A push button in the side of a centrifuge needs a ring that frames it, guides it and keeps it in. The wall has a flat seat 24.4 mm across with a 20.6 mm hole; 5 mm behind the seat, at the front and rear of the hole, are two ledges to hold on to. The button is 17 mm in diameter at its inner end and tapers to 16.6 mm at its face; its face is 8.5 mm outside the seat and goes in by 5 mm, and its two stop ribs, at top and bottom, are 19.6 mm across, and 19.2 mm at their front ends, which rest 0.4 mm behind the seat. Fitting is from outside, by hand, after the button; the ring carries only the loose button. 3,000 are used each year.

Acetal slides well on the button and bends without cracking, so ring and fastening can be one moulding. Slides in the mould form the barbs.

The ring is 24 mm across and 2 mm thick, which leaves the pressed button 1.5 mm proud. Its 17.4 mm bore guides the button with 0.3 to 0.4 mm all round and stops the ribs, which overlap it by 0.9 mm on each side.

Two fingers, 5.5 mm wide and about 1 mm thick, reach through the hole at front and rear, where the ribs aren't. Their barbs catch the ledges with 0.15 mm of play. To pass the hole each barb bends in by 0.5 mm over 5.15 mm. The fingers follow the ring's curve, so their section is 1.4 mm deep, with the outer face 0.63 mm and the inner edges 0.79 mm from the neutral axis: 3 x 0.63 x 0.5 / 5.15² = 3.6% strain in tension and 3 x 0.79 x 0.5 / 5.15² = 4.5% in compression, which acetal stands for a single fitting.

The model, in build123d:

```python
"""Collar. The wall's seat is at z = 0, z points out of the wall and x runs from front to rear."""

from build123d import *

BUTTON_D = 17
COLLAR_D = 24
COLLAR_HOLE = 20.6
FINGER_L = 5


def turned(*points):
    """A solid of revolution about z through (r, z), or (r, z, corner radius)."""
    with BuildPart() as part:
        with BuildSketch(Plane.XZ) as section:
            Polygon(*[p[:2] for p in points], align=None)
            for r, z, radius in (p for p in points if len(p) == 3):
                fillet(section.vertices().sort_by_distance((r, z))[0], radius)
        revolve(axis=Axis.Z)
    return part.part


bore, r, ledge = BUTTON_D / 2 + 0.2, COLLAR_HOLE / 2 - 0.05, -FINGER_L - 0.15
with BuildPart() as collar:
    with BuildSketch():  # two thin snap fingers
        Rectangle(COLLAR_D + 2, 5.5)
    extrude(amount=ledge - 2, taper=3)
    add(turned((r - 0.8, ledge - 2), (r - 0.1, ledge - 2), (r + 0.55, ledge - 0.5), (r + 0.55, ledge), (r, ledge), (r, 0), (r - 1, 0)), mode=Mode.INTERSECT)
    add(turned((bore, 0), (COLLAR_D / 2, 0), (COLLAR_D / 2 - 0.1, 2, 1), (bore, 2)))

result = collar.part
```
